If a robot's carriage overruns its track, something under it has to hit the end buffers. That is this part: one per machine, 150 a year.

Take the underside of the carriage plate as zero height and the middle of its screw row as centre. The row runs across the track: four counterbored holes for M8 screws of class 12.9, 28 mm apart, whose ends reach 15 mm below the plate.

At each end of the track stand two polyurethane buffers, 50 mm across, 27.5 mm either side of centre, with their axes 34 mm below the plate. The part meets one pair when travelling each way. Together a pair pushes back with up to 14 kN.

The bed's cross members pass 67 mm below the plate, and a rail's seat begins 75 mm to one side. The place is under a cover, with some oil.

A plain block meets both pairs of buffers with its two faces. It is sawn from bright 60 × 40 flat in S235, drilled, tapped and zinc-plated; nothing needs milling.

At 110 mm it spans both buffers, whose outer edges are 105 mm apart. Its 60 mm height covers them down to 59 mm and leaves 7 mm over the cross members.

The blow acts 34 mm below the plate and tries to tip the block over its edge, 20 mm from the screws. That pulls 14 × 34 / 20 = 24 kN, or 6 kN per screw, which an M8 of class 12.9 carries easily. If the joint slips, the screws see 14,000 / (4 × 36.6) = 96 MPa in shear. The threads are 18 mm deep for 15 mm of screw.

CAD program (CadQuery, mm):

```python
"""Striker."""

import cadquery as cq

PITCH = {3: 0.5, 4: 0.7, 5: 0.8, 6: 1, 8: 1.25, 10: 1.5, 12: 1.75, 16: 2, 20: 2.5}


def tap_drill(d):
    return round(d - PITCH[d] + 1e-6, 1)


def drilled_depth(d, depth):
    return depth + 2 * PITCH[d]


STOP_W = 110
STOP_H = 60
STRIKER_T = 40

# Threads are plain, at their major diameter; a blind one is drilled two pitches deeper.
result = (
    cq.Workplane("XY", origin=(0, 0, -STOP_H))
    .box(STOP_W, STRIKER_T, STOP_H, centered=(True, True, False))
    .faces(">Z")
    .workplane(origin=(0, 0, 0))
    .rarray(28, 1, 4, 1)
    .cboreHole(tap_drill(8), 8, 18, depth=drilled_depth(8, 18))
)
```
